Two chips in a closed transceiver have to lose their heat to a metal case above them.
- Chips: 3 x 3 mm each, centres 5.7 mm apart, giving off 0.5 W and 0.2 W.
- Above both lies one flat metal face, 3.6 x 9.4 mm, centred over the pair, 0.8 mm from their tops. That distance varies with casting, board and solder.
- The piece is fitted to the metal face first; the board with the chips then closes on it and is screwed down.
- No more than 20 K may be lost between the hotter chip and the metal, at case temperatures up to 70 °C.
- 300,000 modules a year, one piece in each.

The gap varies, so the filler must be soft: silicone sheet filled for 3 W/m K. A 1.0 mm sheet is squeezed by 0.2 mm, a fifth, which keeps contact when the gap comes out a little larger.

Over the hotter chip the loss is 0.5 × 0.0008 / (3 × 9e-6) = 15 K, counting only the chip's own 9 mm².

One piece covers both chips, so there is one to place instead of two. They span 8.7 x 3.0 mm; at 9.4 x 3.6 the pad overlaps them by about 0.3 mm all round and fills the metal face. It is self-adhesive, to stay up while the board closes, and cut on a steel-rule die with corners of 0.5 mm radius.

CAD program (FreeCAD, mm):

```python
"""Gap pad. The gap pad, of filled silicone (3 W/m K), at its free thickness."""

import FreeCAD as App
import Part
from FreeCAD import Vector

BOARD_R = 0.5
PAD_L = 3.6
PAD_W = 9.4
PAD_T = 1.0

pad = Part.makeBox(PAD_L, PAD_W, PAD_T, Vector(-PAD_L / 2, -PAD_W / 2, -PAD_T))
corners = [
    e for e in pad.Edges
    if abs(e.Vertexes[0].Z - e.Vertexes[1].Z) > PAD_T / 2
]
result = pad.makeFillet(BOARD_R, corners)

Part.show(result)
```
